Outer skin of the right-hand control flap on a drone's wing. The flap swings 20° up and down.

- Datum: the hinge line, swept back 10.75°, starting at the wing's root. The gap between body and tip fin is 869 mm, measured square to the body. The flap may touch neither.
- The wing's skins end just ahead of the hinge line, their insides 11.7 mm above and below it.
- The flap reaches 143 mm behind the hinge line, where a wooden strip, 12 mm deep and tapering from 3 to 1.5 mm, joins both sides.
- Hinges at 60, 310, 570 and 820 mm along the line; each has a shank 4.5 mm thick running forward.
- A control horn 3 mm thick comes out below at 425 mm, from 12 to 44 mm behind the line.
- Air load 20 N in all. Rain and sun.
- Ten a year; the shop can't lay up laminates.

A skin that turns inside the wing's trailing edge needs a nose centred on the hinge line. I give it a 10.6 mm radius, which leaves at least 1.1 mm to the wing at every angle. Flat sides run from there at 3.6° to the rear strip, so the whole skin is one sheet with a single bend.

It is 0.6 mm aircraft plywood, laser-cut, bent hot over a form and painted. At this radius the outer fibres stretch by almost 3%, which is why it is bent hot.

Both ends are cut parallel to the flight direction, 3 mm from body and fin. Because the hinge line is swept, the rear corner moves 1.7 mm toward the fin at 20°, and 1.3 mm remains.

Each hinge has a notch 10 mm wide and 13 mm high. At full travel the shank's edge reaches 5.7 mm from the middle, inside the notch's 6.5. The horn passes through a slot of 4 × 36 mm in the lower side.

The model, in build123d:

```python
"""Right elevon skin."""

import math
from build123d import *

GLUE = 0.15
PLY = 3
ELEVON_WALL = 0.6
PANEL = 869
ROOT_HINGE, TIP_HINGE, ELEVON_CHORD = -532, -697, 146
ELEVON_NOSE = 10.6
ELEVON_TAIL = 1.5
ELEVON_GAP = 3
ELEVON_SPAR = 10.5
HINGES = [60, 310, 570, 820]
SERVO_AT = 425


def tan(degrees):
    return math.tan(math.radians(degrees))


def rounded_box(limits, radius):
    """A rounded rectangle from x0 to x1 and y0 to y1."""
    x0, x1, y0, y1 = limits
    with BuildSketch(mode=Mode.PRIVATE) as plan:
        with Locations(((x0 + x1) / 2, (y0 + y1) / 2)):
            RectangleRounded(x1 - x0, y1 - y0, radius)
    return plan.sketch


HINGE_SWEEP = math.degrees(math.atan((ROOT_HINGE - TIP_HINGE) / PANEL))
HINGE = Pos(0, ROOT_HINGE, 0) * Rot(0, 0, -HINGE_SWEEP)  # x along the hinge line
HINGE_LENGTH = math.hypot(PANEL, ROOT_HINGE - TIP_HINGE)
ELEVON_DEPTH = ELEVON_CHORD * PANEL / HINGE_LENGTH  # square to the hinge line
ELEVON_LEAN = math.degrees(math.asin(ELEVON_NOSE / math.hypot(ELEVON_DEPTH, ELEVON_TAIL)) - math.atan(ELEVON_TAIL / ELEVON_DEPTH))


def elevon_half(behind, wall=ELEVON_WALL + GLUE):
    """Half the elevon's thickness at a distance behind the hinge line, less wall."""
    return (ELEVON_NOSE - wall) / math.cos(math.radians(ELEVON_LEAN)) - behind * tan(ELEVON_LEAN)


def elevon_section(wall, depth=ELEVON_DEPTH):
    """The elevon's section about its hinge, made smaller by wall."""
    nose, tail = Vector(0, ELEVON_NOSE - wall).rotate(Axis.Z, ELEVON_LEAN), elevon_half(depth, wall)
    with BuildSketch(mode=Mode.PRIVATE) as section:
        with BuildLine():
            ThreePointArc((nose.X, -nose.Y), (ELEVON_NOSE - wall, 0), nose)
            Polyline(nose, (-depth, tail), (-depth, -tail), (nose.X, -nose.Y))
        make_face()
    return section.sketch


HORN_FOOT = (-ELEVON_SPAR - PLY / 2, -44)


def elevon_ends():
    """Trims the part in work, which lies about the hinge line, to the elevon's two ends."""
    for x, keep in ((ELEVON_GAP, Keep.TOP), (PANEL - ELEVON_GAP, Keep.BOTTOM)):
        split(bisect_by=Plane(HINGE.inverse() * Plane.YZ.offset(x).location), keep=keep)


mirrored = False
wall = ELEVON_WALL

with BuildPart() as part:
    with BuildSketch(Plane.YZ):
        add(elevon_section(0))
        add(elevon_section(wall, ELEVON_DEPTH + 1), mode=Mode.SUBTRACT)
    extrude(amount=HINGE_LENGTH + 40, both=True)
    elevon_ends()
    with BuildSketch(Plane.XZ):
        with Locations([(x, 0) for x in HINGES]):
            RectangleRounded(10, 13, 2)
    extrude(amount=-2 * ELEVON_NOSE, mode=Mode.SUBTRACT)
    extrude(rounded_box((SERVO_AT - 2, SERVO_AT + 2, HORN_FOOT[1] - 2, HORN_FOOT[0] + 2), 1.6), 20, dir=(0, 0, -1), mode=Mode.SUBTRACT)
    if mirrored:
        mirror(about=Plane.YZ, mode=Mode.REPLACE)

result = part.part
```
